In the tail of a small aircraft a muffler runs close to nylon and ABS parts. A shield must stand between them and keep radiant heat off the plastic.

Datum: muffler's axis and its front end; distances run rearward and outward.

- Muffler: a can 32 mm in diameter and 84 mm long, at several hundred °C.
- Two bosses on its outer side, 8 mm in diameter with M3 threads, end 20 mm from the axis, at 11 and 73 mm.
- The outlet, 15 mm in diameter, leaves on the same side at 36 mm. It passes the bosses' plane about 10 mm above the axis.
- A nylon wall stands 26.5 mm from the axis, ahead of the can's front end. The edges of the ABS shell stand 26 mm from the axis, lower than it, and run on beside the can to 38 mm. The cowling lies farther out.
- Cooling air must flow on both sides of the shield.
- Strong vibration.
- Needed: 30 a year.

Several hundred degrees rules out plastics and softens aluminium, so the shield is stainless 304. At 0.5 mm it is light, and two bends make it stiff enough against vibration.

A flat web 18 mm wide lies on the two bosses. From it two wings, 18 mm each, fold 45° back toward the can and shade the plastic above and below. The web stands 4 mm off the can and the wings about 4.5 mm, so air can pass inside. Outside, 6 mm remain to the nylon wall and 5.5 mm to the ABS shell.

The shield is 96 mm long. It starts 12 mm ahead of the can, because the nearest nylon is there, and ends level with the can's rear.

The outlet lies above the axis, so a notch 22 mm wide cuts through the upper wing and just past the web's middle. It leaves about 3.5 mm round the outlet and keeps the lower wing whole. The notch opens at the upper edge. Strong vibration starts cracks at square inner corners, so its two are rounded to a radius of 2 mm. They stay over 6 mm from the outlet.

The part in OpenSCAD (millimetres):

```openscad
/* Heat shield. Stands between the muffler and the ABS shell, nylon wall and cowling, with air on both sides; the outlet passes its notch.
Built with its web's inner face on z = 0, 20 mm from the muffler's axis, and z outward. x runs down from the axis's height, y rearward from the shield's front end, 12 mm ahead of the can.
EXHAUST_Y, SHIELD_Y and SHIELD_SCREWS count from the aircraft's nose; the can's front end is at 1062 there. */

$fn = 96;

EXHAUST_Y = 1098;
SHIELD_Y = [1050, 1146];
SHIELD_T = 0.5;
SHIELD_R = 1;
SHIELD_WEB = 18;
SHIELD_WING = 18;
SHIELD_ANGLE = 45;
SHIELD_SCREWS = [1073, 1135];
SHIELD_NOTCH = 22;
NOTCH_R = 2;  // vibration would start cracks at square corners

run = SHIELD_WING * cos(SHIELD_ANGLE);
drop = SHIELD_WING * sin(SHIELD_ANGLE);

function reversed(points) = [for (i = [len(points) - 1 : -1 : 0]) points[i]];
function flipped(points) = [for (p = points) [-p[0], p[1]]];

// A half outline, completed about x = 0.
function mirrored(half) = concat(half, flipped(reversed(half)));

// The left wing's end and its bend, t outside the inner face.
function half_face(t, steps = 12) = concat(
    [[-SHIELD_WEB / 2 - run - t * sin(SHIELD_ANGLE), -drop + t * cos(SHIELD_ANGLE)]],
    [for (i = [0 : steps])
        let (a = 90 + SHIELD_ANGLE * (1 - i / steps))
        [-SHIELD_WEB / 2 + SHIELD_R * tan(SHIELD_ANGLE / 2) + (SHIELD_R + t) * cos(a),
         -SHIELD_R + (SHIELD_R + t) * sin(a)]]
);

module profile() {
    polygon(concat(mirrored(half_face(SHIELD_T)), reversed(mirrored(half_face(0)))));
}

module notch() {
    translate([0, 0, -20])
        linear_extrude(22)
            offset(r = NOTCH_R) offset(delta = -NOTCH_R)
                translate([-40, EXHAUST_Y - SHIELD_NOTCH / 2])
                    square([41, SHIELD_NOTCH]);
}

difference() {
    translate([0, SHIELD_Y[1] - SHIELD_Y[0], 0])
        rotate([90, 0, 0])
            linear_extrude(SHIELD_Y[1] - SHIELD_Y[0])
                profile();
    translate([0, -SHIELD_Y[0], 0]) {
        notch();
        for (y = SHIELD_SCREWS)
            translate([0, y, -1])
                cylinder(d = 3.4, h = 3);
    }
}
```
